A round floor robot of up to 3 kg runs into furniture at 0.25 m/s, about 0.09 J a time. We need the soft strip that touches first, so that neither chair legs nor the bumper get marked.

It is glued to the bumper's outer wall, which is part of a cone about an upright axis: radius 158.5 mm at 32 mm above the floor and 159.1 mm at 42 mm. Solid stops back the bumper at a height of 37 mm, about 7 and 43 degrees to each side of the nose. A sensor window begins 65 degrees from the nose, at a height of 43 mm; stay clear of it. The strip may stand out by up to 4 mm.

It sees indoor dust and damp wiping. We need 60,000 a year.

The strip must cushion knocks where the bumper is backed. I centre it on the stops' height, from 32 to 42 mm, and run it 61 degrees to each side. That covers the outer stops by 18 degrees and ends short of the sensor window.

Rubber yields and doesn't scratch furniture. It must be a non-marking compound, as ordinary rubber filled with carbon black can leave dark streaks on pale chair legs. The outer face stands 3.8 mm proud of the wall at the bottom and 3.1 mm at the top. The back follows the wall's cone, so it lies flat without being stretched into place.

119 upright V-grooves, 0.9 mm deep and about 2.9 mm apart, leave narrow ribs that give way before the full section does. At least 2.2 mm of rubber remains under them. The grooves run across the strip's length, so a plain extrusion could not include them. Pressing and curing in a mould forms grooves, curve and leaning back in one step. The outer face tapers by 0.1 mm over its height to leave the mould.

CAD program (build123d, mm):

```python
"""Bumper strip."""

from math import atan2, cos, tan
from build123d import *

DRAFT = 0.6
BODY_R = 160
SKIRT_Z, SKIRT_R = 15, 157.5  # foot of the side wall
SEAM_Z = 58  # height at which the wall's cone reaches BODY_R
STRIP_Z, STRIP_H, STRIP_T, STRIP_ANGLE, STRIP_RIBS = 32, 10, 3.2, 61, 120


def outline(corners, grow=0.0):
    """A face through corners (x, y) or (x, y, radius), grown outward by so much."""
    corners = [(*c, 0)[:3] for c in corners]
    if sum(a[0] * b[1] - b[0] * a[1] for a, b in zip(corners, corners[1:] + corners[:1])) < 0:
        corners.reverse()
    ends = []
    for k, (x, y, r) in enumerate(corners):
        here = Vector(x, y)
        come = (here - Vector(*corners[k - 1][:2])).normalized()
        go = (Vector(*corners[(k + 1) % len(corners)][:2]) - here).normalized()
        turn = atan2(come.cross(go).Z, come.dot(go))
        out = Vector((come + go).Y, -(come + go).X).normalized()
        here += out * (grow / cos(turn / 2))
        way = 1 if turn > 0 else -1
        r = max(r + way * grow, 0) if r else 0
        reach = r * tan(abs(turn) / 2)
        ends.append((here - come * reach, here - out * (way * r * (1 / cos(turn / 2) - 1)), here + go * reach))
    edges = []
    for (a, middle, b), following in zip(ends, ends[1:] + ends[:1]):
        if (a - b).length > 1e-6:
            edges.append(Edge.make_three_point_arc(a, middle, b))
        if (b - following[0]).length > 1e-6:
            edges.append(Edge.make_line(b, following[0]))
    return Face(Wire(edges))


def prism(face, z0, z1, draft=DRAFT):
    """The face at z0, narrowing by the draft on its way up or down to z1."""
    face = face if face.normal_at().Z > 0 else -face
    way = (0, 0, abs(z1 - z0))
    solid = Solid.extrude_taper(face, way, draft) if draft else Solid.extrude(face, way)
    return Pos(0, 0, z0) * (solid if z1 > z0 else solid.mirror(Plane.XY))


def wall_radius(z):
    return SKIRT_R + (BODY_R - SKIRT_R) * (z - SKIRT_Z) / (SEAM_Z - SKIRT_Z)


z0, z1 = STRIP_Z, STRIP_Z + STRIP_H
crest = wall_radius(z1) + STRIP_T
section = outline([(wall_radius(z0) + 0.03, z0), (crest, z0), (crest - 0.1, z1), (wall_radius(z1) + 0.03, z1)])
with BuildPart() as strip:
    revolve(Rot(0, 0, 180 - STRIP_ANGLE) * (Plane.XZ * section), Axis.Z, 2 * STRIP_ANGLE)
    groove = prism(outline([(crest - 0.9, 0), (crest + 0.3, -1.1), (crest + 0.3, 1.1)]), z0 - 1, z1 + 1, 0)
    add([Rot(0, 0, 180 - STRIP_ANGLE + 2 * STRIP_ANGLE * k / STRIP_RIBS) * groove for k in range(1, STRIP_RIBS)], mode=Mode.SUBTRACT)

result = strip.part
```
